A busway switch box has its handle outside and a driver plate inside. We need the hub that joins them and carries their rotation through 72 degrees.

All depths run inward from the outer face of the box's side wall, which is 1.52 mm thick with a 36 mm hole.
- Outside: a 2.28 mm pointer and a 3.42 mm handle, stacked. Both have a 6.4 mm centre hole and two 5.3 mm holes, 11 mm either side of it.
- Driver: near face 12.24 mm deep, bore 12.1 mm, M5 threads in line with those two holes.
- Fixed sleeve: bore 12 mm, from 17.3 to 44.3 mm deep.
- Another shaft begins at 52 mm.

The operator pulls with 130 N, 142 mm from the axis and 36.5 mm outside the wall. The hub must not pull out. Dry indoor rooms, 3,000 a year.

Everything here is round about one axis except two holes, so the hub is turned from free-cutting steel bar, jig-drilled and zinc plated.

The 11.92 mm spindle runs in the sleeve with 0.08 mm of play. The 34.5 mm body stands 0.75 mm clear of the wall's hole all round, so the sleeve guides the hub and the thin sheet does not. A 40.5 mm flange covers the hole.

The pull acts 53.8 mm from the sleeve's mouth: 130 x 53.8 = 7.0 Nm, or 42 MPa in the spindle.

Two 5.3 mm holes let the handle's screws pass through the body into the driver. They carry the torque, and the centre stud only clamps. This M6 stud is 15 mm long, enough for 5.7 mm of plates and a 7 mm lock nut.

A groove for a retaining clip starts 0.6 mm past the sleeve. The spindle ends at 48 mm, clear of the next shaft.

CAD program (OpenSCAD, mm):

```openscad
// Hub. z = 0 is the outer face of the box's side wall and z runs outward, so depths inward are negative.
// TOP, DRIVER_Z, SHELF_Z and BEARING_Z are heights from the middle of the box, 125 mm inside that face.

$fn = 96;

BAR = 4.76;
PLAY = 0.3;
RUNNING = 0.08;
HUB_HOLE = 5.3;
TOP = 125;
HUB = 34.5;
HUB_RIM = 40.5;
HUB_FLANGE = 2.5;
HUB_STUD = 15;
HUB_SCREWS = [[0, 11], [0, -11]];
GROOVE = 9;
GROOVE_WIDTH = 1.15;
PIN_END = 2;
SPINDLE = 12;
BEARING_LENGTH = 20;
DRIVER_Z = 108;
SHELF_Z = 101;
BEARING_Z = SHELF_Z - PLAY - BEARING_LENGTH;
HUB_LENGTH = TOP - DRIVER_Z - BAR;
SPINDLE_GROOVE = TOP - BEARING_Z + 2 * PLAY;
CHAMFER = 0.7;
eps = 0.01;

module hub_body() {
    spindle_r = (SPINDLE - RUNNING) / 2;
    groove_end = -SPINDLE_GROOVE - GROOVE_WIDTH;
    bottom = groove_end - PIN_END;
    stud_r = 6 / 2;
    stud_top = HUB_FLANGE + HUB_STUD;

    rotate_extrude()
        polygon([
            [0, bottom],
            [spindle_r - CHAMFER, bottom],
            [spindle_r, bottom + CHAMFER],
            // clip groove
            [spindle_r, groove_end],
            [GROOVE / 2, groove_end],
            [GROOVE / 2, -SPINDLE_GROOVE],
            [spindle_r, -SPINDLE_GROOVE],
            // hub and its rim
            [spindle_r, -HUB_LENGTH],
            [HUB / 2, -HUB_LENGTH],
            [HUB / 2, 0],
            [HUB_RIM / 2, 0],
            [HUB_RIM / 2, HUB_FLANGE],
            // M6 stud above its relief
            [4.6 / 2, HUB_FLANGE],
            [4.6 / 2, HUB_FLANGE + 2],
            [stud_r, HUB_FLANGE + 2],
            [stud_r, stud_top - CHAMFER],
            [stud_r - CHAMFER, stud_top],
            [0, stud_top]
        ]);
}

difference() {
    hub_body();
    for (p = HUB_SCREWS)
        translate([p[0], p[1], -HUB_LENGTH - eps])
            cylinder(d = HUB_HOLE, h = HUB_LENGTH + HUB_FLANGE + 2 * eps);
}
```
